- Carries two small proximity switches on the side of a vise and lets each be set along the jaws' travel.
- Datum: middle of the mounting face, y 0, outward positive.
- Body: round-ended pocket 68.2 x 10.2 mm, with an M5 thread at its centre. Behind it, two windows 5.5 mm high let the switches through at x 14.5 to 21.5 on each side.
- Switches: M5 x 0.5, level, normally at x −21 and 17.
- Each is screwed through a flat nut 19 x 7 x 5 mm with round ends, which lies behind the front wall and must not turn. Outside, a 10 mm washer and a locknut clamp it.
- The setter needs to read the position to 1 mm.
- Coolant and chips; no load but the clamping.
- 600 a year.

The pocket fixes the outline at 68 x 10 mm, 0.2 mm under its size. The loads are small, so it is milled from 6061 flat bar in two set-ups and anodised.

It is 6.5 mm thick. From the back, two tracks 26.5 x 7.5 mm and 5.25 mm deep take the nuts. They are too narrow for a nut to turn in, and 0.25 mm deeper than it, so it doesn't jam against the body. The 1.25 mm wall left in front is what nut and washer clamp between them.

Slots 5.5 mm wide and 12.5 mm long in that wall give each switch the full 7 mm of travel that the windows allow. The tracks stop 4.75 mm from the middle, which leaves solid metal round the single M5 screw.

Nine ticks at 1 mm pitch, above each slot and past its outer end, show the setting, to 1 mm. The 10 mm washer is as wide as the holder and hides the ticks nearest the switch, so its outer edge is the pointer. A scale centred on the slot, at x 14 to 22, would miss the need: with the switch between x 17 and 19, neither side of the washer falls on it. Both scales therefore sit 5 mm further out, at x 19 to 27 on each side. The washer's outermost point, 5 mm from the switch's axis, travels from x 19.5 to 26.5 and reads against them all the way. At the normal settings it stands at the ticks at x −26 and 22. The front edge has a 0.3 mm chamfer.

The part in build123d (millimetres):

```python
"""Switch holder. On its back."""

from build123d import *

SMALL_CHAMFER = 0.3
HOLDER_L = 68
HOLDER_W = 10
HOLDER_T = 6.5
SLOT_X, SLOT_TRAVEL, SLOT_W = 18, 7, 5.5
TICKS, TICK_PITCH, TICK_DEPTH = 9, 1, 0.15
SLIDER_L, SLIDER_W, SLIDER_T, SLIDER_GAP = 19, 7, 5, 0.5
CLEAR = {5: 5.5, 6: 6.6, 10: 11}
CUT = Mode.SUBTRACT
WASHER_D = 10  # its outer edge reads against the scale
TICKS_X = [side * (SLOT_X + WASHER_D / 2) + (k - (TICKS - 1) / 2) * TICK_PITCH for side in (-1, 1) for k in range(TICKS)]
TRACK_L, TRACK_W, TRACK_DEPTH = SLIDER_L + SLOT_TRAVEL + SLIDER_GAP, SLIDER_W + SLIDER_GAP, SLIDER_T + SLIDER_GAP / 2

with BuildPart() as holder:
    with BuildSketch():
        SlotOverall(HOLDER_L, HOLDER_W)
        Circle(CLEAR[5] / 2, mode=CUT)
        with GridLocations(2 * SLOT_X, 0, 2, 1):
            SlotCenterToCenter(SLOT_TRAVEL, SLOT_W, mode=CUT)
    extrude(amount=HOLDER_T)
    chamfer(holder.faces().sort_by(Axis.Z)[-1].outer_wire().edges(), SMALL_CHAMFER)
    with BuildSketch():  # the sliding nuts' tracks
        with GridLocations(2 * SLOT_X, 0, 2, 1):
            SlotOverall(TRACK_L, TRACK_W)
    extrude(amount=TRACK_DEPTH, mode=CUT)
    with BuildSketch(Plane.XZ):  # millimetre scales, above the slots and past their outer ends
        with Locations(*[(x, HOLDER_T) for x in TICKS_X]):
            Polygon((0, -TICK_DEPTH), (TICK_DEPTH, 0), (-TICK_DEPTH, 0), align=None)
    extrude(amount=-HOLDER_W / 2, mode=CUT)

result = holder.part
```
